We need 2,000 covers a year for the opening under a robot arm's base, through which fitters reach a motor and cables. Measure from the arm's vertical axis, x forward, and upward from the foot's face.

The opening runs from x = −151 to 60 and y = −52 to 52. Round it is a recess from x = −161 to 70 and y = −62 to 62, with 23 mm corners and its seat 5 mm up. M4 threads lie in the seat at x = −125, −45 and 35, y = ±57. Between y = −34 and 4 a pocket in the front of the seat reaches out to x = 69, and it too must be covered.

Screw heads inside come down to 5.3 mm. Nothing may stand below the foot's face, which is bolted down flat. The cover carries no load, but must keep out a 1 mm wire. The air is dry and indoors.

With 0.3 mm between the seat and the screw heads above it, the cover can't bulge inward, so it is a flat sheet. I laser-cut it from DC01 and zinc plate it.

The foot's face limits the thickness. An M4 button head is 2.2 mm high: on 1.52 mm sheet the two take 3.7 of the 5 mm. On the next stock sheet, 3.04 mm, they would take 5.2 and stand proud.

The outline is 230 x 123 mm with 22.5 mm corners, 0.5 mm inside the recess all round. That seam stops the wire, and the front edge, at x = 69.5, still laps the pocket by 0.5 mm. Twice the play would leave no lap. Six 4.5 mm holes take the screws.

The part in FreeCAD (millimetres):

```python
"""Bottom cover. x and y run from the arm's axis; z = 0 is the cover's underside, 3.48 mm above the foot's face."""

import FreeCAD as App
import Part
from FreeCAD import Vector


def grid(us, vs):
    return [(u, v) for u in us for v in vs]


CLEAR = {3: 3.4, 4: 4.5, 5: 5.5, 6: 6.6, 8: 9, 10: 11, 12: 13.5}
THIN = 1.52
HATCH_X = (-151, 60)
HATCH_Y = 52
HATCH_RIM = 10
BOTTOM_SCREWS = grid((-125, -45, 35), (-HATCH_Y - HATCH_RIM / 2, HATCH_Y + HATCH_RIM / 2))


def holes(points, d):
    return [Part.makeCylinder(d / 2, THIN + 2, Vector(x, y, -1)) for x, y in points]


rim = HATCH_RIM - 0.5
cover = Part.makeBox(
    HATCH_X[1] - HATCH_X[0] + 2 * rim,
    2 * (HATCH_Y + rim),
    THIN,
    Vector(HATCH_X[0] - rim, -HATCH_Y - rim, 0),
)
cover = cover.makeFillet(22.5, [e for e in cover.Edges if e.BoundBox.ZLength > THIN / 2])
cover = cover.cut(holes(BOTTOM_SCREWS, CLEAR[4]))

result = cover
Part.show(result)
```
